An underwater vehicle carries 4 kg of removable ballast, to be taken out in twelve equal steps as instruments are put in. The pieces hang in stacks of four on a plate, each stack on two M5 studs that stand 90 mm out of it and end in lock nuts 6.2 mm high. The studs lie on a 62 mm radius about the hull's axis, 22.5 degrees apart. Each stack must pass a round opening of 76 mm radius, and a tray's flat edge lies 46 mm from the axis on the stack's inner side. Shocks reach 3 g, the hull is dry but may see damp salt air, and 1,200 pieces are needed a year.

Each piece should weigh 4 kg / 12 = 0.33 kg, and four of them with a nut must fit on 90 mm of stud, so none may be thicker than 20.9 mm. Plate of 20 mm gives a stack of 80 mm.

The room is a slice of a circle. An arc of 75 mm radius clears the opening by 1 mm, and a straight edge 48.2 mm from the axis clears the tray by 2.2 mm. The area left, about 2,080 mm², times 20 mm of steel is 0.33 kg. Stainless steel 316 reaches that mass in this room and needs no coating in salt air.

The outline is laser cut, with 2 mm corners. The two 5.5 mm holes are drilled afterwards, as they are too small to cut cleanly through 20 mm of steel. All pieces are alike, so any of them fits any stack.

The model, in build123d:

```python
"""Sector weight."""

import functools
import math
from collections import namedtuple
from build123d import *

Holes = namedtuple("Holes", "kind d at depth blind pitch lead")
Arc = namedtuple("Arc", "r z radius")
COARSE = {2: 0.4, 2.5: 0.45, 3: 0.5, 4: 0.7, 5: 0.8, 6: 1, 8: 1.25, 10: 1.5}
DRILL_POINT = 0.3


def polar(radius, *angles):
    return [(radius * math.cos(math.radians(a)), radius * math.sin(math.radians(a))) for a in angles]


def from_keel(radius, *angles):
    """Points at these angles to both sides of the keel."""
    return polar(radius, *sorted({side * a - 90 for a in angles for side in (1, -1)}))


def holes(kind, d, points, mouth, end, on=Plane.XY, blind=False, pitch=None, lead=None):
    planes = on if isinstance(on, list) else [on]
    at = [(p.from_local_coords((x, y, mouth)), p.z_dir * math.copysign(1, end - mouth)) for p in planes for x, y in points]
    return Holes(kind, d, at, abs(end - mouth), blind, pitch or COARSE.get(d), lead)


drilled = functools.partial(holes, "drill")


def outline(corners, plane=Plane.XY):
    """A face through the corners; a third number rounds that corner, an Arc leads up to it."""
    edges = []
    for a, b in zip(corners, [*corners[1:], corners[0]]):
        p, q = Vector(a[:2]), Vector(b[:2])
        if isinstance(b, Arc):
            rise = b.radius - math.copysign(math.sqrt(b.radius ** 2 - (q - p).length ** 2 / 4), b.radius)
            edges.append(Edge.make_three_point_arc(p, (p + q) / 2 + (q - p).normalized().cross(Vector(0, 0, 1)) * rise, q))
        else:
            edges.append(Edge.make_line(p, q))
    face = Face(Wire(edges))
    for corner in corners:
        if len(corner) == 3 and not isinstance(corner, Arc):
            face = face.fillet_2d(corner[2], [face.vertices().sort_by_distance((*corner[:2], 0))[0]])
    return plane * (face if face.normal_at().Z > 0 else -face)


def core(h):
    """Diameter and depth of the drilled hole under a blind thread or reamed bore."""
    under, deeper = (h.pitch, 3 * h.pitch) if h.kind == "tap" else (0.2, 0.6) if h.kind == "ream" else (0, 0)
    return h.d - under, h.depth + deeper


def lead_depth(h):
    return (h.lead.d - h.d) / 2 / math.tan(math.radians(h.lead.angle / 2))


def drill(*groups):
    for h in groups:
        mouth = [(h.lead.d / 2, 0), (h.d / 2, -lead_depth(h))] if h.lead else [(h.d / 2, 0)]
        section, tip = [(0, 0), *mouth, (h.d / 2, -h.depth)], -h.depth
        if h.blind and h.kind in ("drill", "tap", "ream"):
            d, depth = core(h)
            section += [(d / 2, -h.depth), (d / 2, -depth)] * (h.kind != "drill")
            tip = -depth - DRILL_POINT * d
        cutter = Solid.revolve(outline([*section, (0, tip)], Plane.XZ), 360, Axis.Z)
        with Locations(*seats(Location(), h)):
            add(cutter, mode=Mode.SUBTRACT)


def seats(place, group, back=0):
    """Where screws stand over these holes, so far back from the mouths."""
    return [place * Plane(mouth - way * back, z_dir=-way).location for mouth, way in group.at]


RING_WEB_R = 76
WEIGHT_CIRCLE = 62
WEIGHT_PITCH = 22.5
SECTOR = 20
SECTOR_CHORD = 48.2
WEIGHT_BOLTS = from_keel(WEIGHT_CIRCLE, WEIGHT_PITCH / 2)
SECTOR_HOLES = drilled(5.5, WEIGHT_BOLTS, 0, SECTOR)

with BuildPart() as part:
    with BuildSketch() as segment:
        Circle(RING_WEB_R - 1)
        split(bisect_by=Plane.XZ.offset(SECTOR_CHORD))
        fillet(segment.vertices(), 2)
    extrude(amount=SECTOR)
    drill(SECTOR_HOLES)

result = part.part
```
